Hold a motor's rear bearing in its bracket, so that the shaft can't be drawn forward. Datum: the bearing's front face, z toward the bracket.

The bearing is 28 mm in outside diameter; its inner ring, 17.1 mm across, turns together with a 16 mm shaft neck. The bracket's face lies at z 0.2, just behind the bearing's. Three M3 screws come through the bracket from behind at radius 18, 120° apart. Round each, the bracket has a pocket 5 mm wide and 1.6 deep.

Ahead there is little room: cast windings stand at z −2.0 out to radius 21.9 and rise beyond it, and a live circuit board begins at radius 22.8. The screws can't be reached from the front once the motor is shut. The pull is 68 N at most, at about 100 °C. Quantity: 20,000 a year.

There are 2.0 mm ahead of the bearing, the screws come from behind, and the piece must carry its own threads. Nuts won't fit in front. I stamp it from 1.2 mm DC01 steel and zinc-plate it, which leaves 0.8 mm to the windings.

A 1.2 mm sheet alone gives an M3 screw barely two and a half turns. The die therefore draws a collar at each hole, 4.2 mm across and 1.1 high, and taps it. That makes 2.3 mm of thread, over four turns, and the collars sit in the bracket's pockets.

The 23 mm bore laps the bearing by 2.5 mm a side and clears the turning inner ring by nearly 3. The body is 35 mm across, with three rounded ears that reach radius 21.5, inside the rise of the windings and the board.

Because the bearing stands 0.2 mm proud of the bracket, tightening the screws always loads the ring.

The part in build123d (millimetres):

```python
"""Bearing retainer. Here z = 0 is its own front face; the bearing's front face, the brief's datum, lies at z = 1.2."""

import math
from build123d import *

lip_d = 23
retainer_r = 18
retainer_thick = 1.2
retainer_out = 17.5
retainer_ear = 3.5
retainer_collar = 1.1
BASE = (Align.CENTER, Align.CENTER, Align.MIN)


def polar(r, angle):
    return r * math.cos(math.radians(angle)), r * math.sin(math.radians(angle))


retainer_holes = [polar(retainer_r, 120 * k) for k in range(3)]


def retainer_outline():
    with BuildSketch() as outline:
        Circle(retainer_out)
        with Locations(*retainer_holes):
            Circle(retainer_ear)
        fillet([v for v in outline.vertices() if abs(math.hypot(v.X, v.Y) - retainer_out) < 0.01], 2)
    return outline.sketch


with BuildPart() as retainer:
    extrude(retainer_outline(), amount=retainer_thick)
    Hole(lip_d / 2)
    with Locations(*retainer_holes):
        Cylinder((3 + retainer_thick) / 2, retainer_thick + retainer_collar, align=BASE)  # extruded collar
        Hole(3 / 2)  # M3

result = retainer.part
```
